- Bed of a 3.3 m linear axis; 300 a year. Datum: centre line of the underside, x from one end.
- Below: a machined beam with M8 bolts from beneath, in rows at y = ±70, every 400. Its two 10 mm dowels stand at y = 0, 88 from each end.
- Two rails, 23 wide and 3700 long, at y = ±70 on z = 52. M6 every 60 from x = 37.5, 62 each. The rail at +y needs an edge 2 high on its outer side.
- Bar under the rack: seat z = 18 from y = 30 to 52, with a shoulder behind; 30 M6 at y = 37, every 125 from x = 80.
- Guide blocks sweep y = ±46 to ±94 above z = 59; the carriage passes at z = 85, and parts under it hang down to z = 40 in the middle.
- End plates stand 3735 apart. Their M5 screws lie at y = ±99.5, z = 72 and y = ±97, z = 11, and see 8.7 kN outward in a crash, or 11.5 kN if the motor still pushes.
- Sensors hang on a 5 mm profile slot at z = 19.5.
- The whole axis may weigh 120 kg.

At over 1100 m a year an extrusion die pays, and 6063-T6 takes a hollow section well. The floor is 16 thick. Hollow shoulders with walls of about 5 carry the rails, and the base weighs about 46 kg.

Profile slots for the beam's bolts and the sensors come straight from the die. The seats don't: the shoulders are extruded to 54 and milled to 52, which leaves the 2 mm edge for the master rail. The other rail gets 0.5 of play, so that it can be aligned. The underside and the rack bar's seat have 1 mm of stock. The underside and its dowel holes are milled first. Then the base is turned over, and all seats and other holes are milled in one holding.

Rail threads run 12 deep into the hollows, and rack threads 18 through the floor.

The upper end screws first pass a plain bore 32 deep, so that they can stretch and bend with the plate. That bore leaves only 1.25 of wall on its inner side, which is the section's weak spot.

The model, in build123d:

```python
"""Base."""

import math
from build123d import *

STROKE = 3300
OVERTRAVEL = 10  # from each end of the stroke to its bumpers
TRAVEL = STROKE + 2 * OVERTRAVEL
LEAD_IN = 0.5  # chamfer at the mouths of the dowel holes
PITCH = {3: 0.5, 4: 0.7, 5: 0.8, 6: 1, 8: 1.25}
CORE_D = {3: 2.5, 4: 3.3, 5: 4.2, 6: 5, 8: 6.8}
CLEAR_D = {3: 3.4, 4: 4.5, 5: 5.5, 6: 6.6, 8: 9}
DRILL_POINT = 118
CARRIAGE_L = 385
BUMPER_L = 15
BASE_L, BASE_W, BASE_H = TRAVEL + CARRIAGE_L + 2 * BUMPER_L, 210, 82
SIDE_Y = BASE_W / 2
FLOOR_Z = 16
FOOT_Y, FOOT_Z = 52, 30  # lowest step of each shoulder
STEP_Y, STEP_Z = 56.5, 39
SHOULDER_Z, SEAT_Z = 54, 52  # as extruded, and the milled rail seat
WALL_Y, WALL_ROOT_R = 95.5, 2
CREST_Y, CREST_W, CREST_R, CREST_START_Z, CREST_STEP_Z = 96.5, 2.5, 12, 72.5, 74.5
REBATE_W, REBATE_H = 12, 6
SIDE_GROOVES = [(33, 1), (54, 0.75)]  # height, radius
UPPER_SCREW_Y, UPPER_SCREW_Z = 99.5, 72  # tapped M5 in the solid wall
UPPER_BORE_DEEP, UPPER_THREAD_DEEP = 32, 49  # a plain bore before the thread lets the screw stretch and bend with the end plate
LOW_SCREW_Y, LOW_SCREW_Z = 97, 11  # tapped M5
END_THREAD_DEEP = 16
SIDE_SLOT_Z = 19.5
SLOT_I5 = dict(mouth=5, lip=1.8, deep=6.35, wide=11.5, floor=5)  # profile slot I5, its inside
SLOT_I8 = dict(mouth=8.2, lip=4.5, deep=12.25, wide=20, floor=10)  # profile slot I8 under each rail
CHAMBER = [(57, 17), (90, 17), (94, 21), (94, 25), (100, 31), (100, 49), (83, 49), (78, 40), (63, 40), (61, 27), (57, 25)]
CELL_Y, CELL_W, CELL_H = 20, 22, 7  # hollow in the floor
VOID_R, DIE_R = 2, 0.4  # corners of the hollows, and all others
BASE_DOWEL_D, BASE_DOWEL_END = 10, 88
LEDGE_Y, LEDGE_Z = 30, 18  # the rack bed's seat
SEAT_STOCK = 1  # milled off the underside, and off the rack bed's seat and shoulder
FOLLOWER_PLAY = 0.5  # the second rail is aligned to the first, clear of its edge
RAIL_W = 23
RAIL_Y = 70
RAIL_PITCH, RAIL_HOLES = 60, 62
RACK_L, RACK_COUNT, SHORT_RACK_L = 1000, 3, 700
RACK_X = (BASE_L - RACK_COUNT * RACK_L - SHORT_RACK_L) / 2
RACK_BACK_Y = 45
RACK_HOLE_PITCH = 125
RACK_HOLE_BACK = 8
RACKS = [(RACK_X + k * RACK_L, RACK_L if k < RACK_COUNT else SHORT_RACK_L) for k in range(RACK_COUNT + 1)]
LOW = (Align.CENTER, Align.CENTER, Align.MIN)
HIGH = (Align.CENTER, Align.CENTER, Align.MAX)


def row(middle, pitch, count):
    return [middle + pitch * (k - (count - 1) / 2) for k in range(count)]


def facing(at, way):
    """A place whose z axis points out of a face."""
    return Plane(origin=at, z_dir=way).location


def rim(builder, radius, z):
    """The round edges of that radius at that height."""
    return builder.edges().filter_by(GeomType.CIRCLE).filter_by(lambda edge: abs(edge.radius - radius) + abs(edge.arc_center.Z - z) < 1e-3)


def rack_screw_xs(length):
    return [RACK_HOLE_PITCH * (k + 0.5) for k in range(round(length / RACK_HOLE_PITCH))]


RAIL_SCREWS = [(x, y) for y in (RAIL_Y, -RAIL_Y) for x in row(BASE_L / 2, RAIL_PITCH, RAIL_HOLES)]
RACK_SCREWS = [(start + x, RACK_BACK_Y - RACK_HOLE_BACK) for start, length in RACKS for x in rack_screw_xs(length)]
BASE_DOWELS = [(BASE_DOWEL_END, 0), (BASE_L - BASE_DOWEL_END, 0)]


def blind_hole(d, deep, tapped=False):
    """The room of a drilled hole below z = 0; under a thread the core hole goes three pitches further."""
    r, end = (CORE_D[d] / 2, deep + 3 * PITCH[d]) if tapped else (d / 2, deep)
    step = [(d / 2, -deep), (r, -deep)] if tapped else []
    with BuildPart() as hole:
        with BuildSketch(Plane.XZ):
            Polygon((0, -end - r / math.tan(math.radians(DRILL_POINT / 2))), (r, -end), *step[::-1], (d / 2, 0), (0, 0), align=None)
        revolve(axis=Axis.Z)
    return hole.part


def t_slot(mouth, lip, deep, wide, floor):
    """Corners of a profile slot that goes in along +y, from a finished face at the origin."""
    half = [(mouth / 2, -SEAT_STOCK), (mouth / 2, lip), (wide / 2, lip), (wide / 2, deep - (wide - floor) / 2), (floor / 2, deep)]
    return half + [(-u, v) for u, v in reversed(half)]


def sharp_corners(sketch):
    """The vertices at which an outline turns without a radius."""
    ends = [(edge @ t, edge % t) for edge in sketch.edges() for t in (0, 1)]
    ways = {vertex: [way for at, way in ends if (at - Vector(vertex)).length < 1e-4] for vertex in sketch.vertices()}
    return [vertex for vertex, (one, other) in ways.items() if abs(one.dot(other)) < 0.9]


def base_section():
    """The section as it leaves the die, with stock on the underside and the seats."""
    inner = RAIL_Y - RAIL_W / 2
    with BuildSketch() as section:
        with BuildLine():
            Polyline((0, -SEAT_STOCK), (SIDE_Y - REBATE_W, -SEAT_STOCK), (SIDE_Y - REBATE_W, REBATE_H), (SIDE_Y, REBATE_H), (SIDE_Y, CREST_START_Z))
            RadiusArc((SIDE_Y, CREST_START_Z), (CREST_Y + CREST_W, BASE_H), -CREST_R)
            Polyline((CREST_Y + CREST_W, BASE_H), (CREST_Y, BASE_H), (CREST_Y, CREST_STEP_Z), (WALL_Y, CREST_STEP_Z), (WALL_Y, SHOULDER_Z), (inner, SHOULDER_Z),
                     (inner, STEP_Z), (STEP_Y, STEP_Z), (STEP_Y, FOOT_Z), (FOOT_Y, FOOT_Z), (FOOT_Y, FLOOR_Z), (0, FLOOR_Z), (0, -SEAT_STOCK))
        make_face()
        fillet(section.vertices().sort_by_distance((WALL_Y, SHOULDER_Z))[0], WALL_ROOT_R)
        for z, radius in SIDE_GROOVES:
            with Locations((SIDE_Y, z)):
                Circle(radius, mode=Mode.SUBTRACT)
        with Locations((SIDE_Y, SIDE_SLOT_Z)):
            Polygon(*t_slot(**SLOT_I5), align=None, rotation=90, mode=Mode.SUBTRACT)
        with Locations((RAIL_Y, 0)):
            Polygon(*t_slot(**SLOT_I8), align=None, mode=Mode.SUBTRACT)
        with BuildLine():
            FilletPolyline(*CHAMBER, radius=VOID_R, close=True)
        make_face(mode=Mode.SUBTRACT)
        with Locations((CELL_Y, FLOOR_Z / 2)):
            RectangleRounded(CELL_W, CELL_H, VOID_R, mode=Mode.SUBTRACT)
        mirror(about=Plane.YZ)
        # ledge and shoulder for the rack bed
        Polygon((LEDGE_Y, FLOOR_Z), (FOOT_Y, FLOOR_Z), (FOOT_Y, FOOT_Z), (FOOT_Y - SEAT_STOCK, FOOT_Z),
                (FOOT_Y - SEAT_STOCK, LEDGE_Z + SEAT_STOCK), (LEDGE_Y, LEDGE_Z + SEAT_STOCK), align=None)
        fillet(sharp_corners(section), DIE_R)
    return section.sketch


SEATS = [(STEP_Y, RAIL_Y + RAIL_W / 2, SEAT_Z), (-RAIL_Y - RAIL_W / 2 - FOLLOWER_PLAY, -STEP_Y, SEAT_Z), (LEDGE_Y - SEAT_STOCK, FOOT_Y, LEDGE_Z)]

section = base_section()
upper_thread, end_thread = blind_hole(5, UPPER_THREAD_DEEP, tapped=True), blind_hole(5, END_THREAD_DEEP, tapped=True)
ends = [(0, (-1, 0, 0)), (BASE_L, (1, 0, 0))]
with BuildPart() as base:
    extrude(Plane.YZ * section, amount=BASE_L, dir=(1, 0, 0))
    with BuildSketch(Plane.YZ):
        Rectangle(BASE_W, SEAT_STOCK, align=(Align.CENTER, Align.MAX))
        for y0, y1, z in SEATS:
            with Locations((y0, z)):
                Rectangle(y1 - y0, BASE_H - z, align=Align.MIN)
    extrude(amount=BASE_L, mode=Mode.SUBTRACT)
    with Locations(*[(x, y, SEAT_Z) for x, y in RAIL_SCREWS]):  # M6, through into the chambers
        Cylinder(6 / 2, SEAT_Z - FOOT_Z, align=HIGH, mode=Mode.SUBTRACT)
    with Locations(*RACK_SCREWS):  # M6, through the floor
        Cylinder(6 / 2, LEDGE_Z, align=LOW, mode=Mode.SUBTRACT)
    with Locations(*BASE_DOWELS):  # H7, for the host's dowels
        Cylinder(BASE_DOWEL_D / 2, FLOOR_Z, align=LOW, mode=Mode.SUBTRACT)
    chamfer(rim(base, BASE_DOWEL_D / 2, 0), LEAD_IN)
    with Locations(*[facing((x, y, UPPER_SCREW_Z), way) for x, way in ends for y in (UPPER_SCREW_Y, -UPPER_SCREW_Y)]):
        add(upper_thread, mode=Mode.SUBTRACT)
        Cylinder(CLEAR_D[5] / 2, UPPER_BORE_DEEP, align=HIGH, mode=Mode.SUBTRACT)
    with Locations(*[facing((x, y, LOW_SCREW_Z), way) for x, way in ends for y in (LOW_SCREW_Y, -LOW_SCREW_Y)]):
        add(end_thread, mode=Mode.SUBTRACT)

result = base.part
```
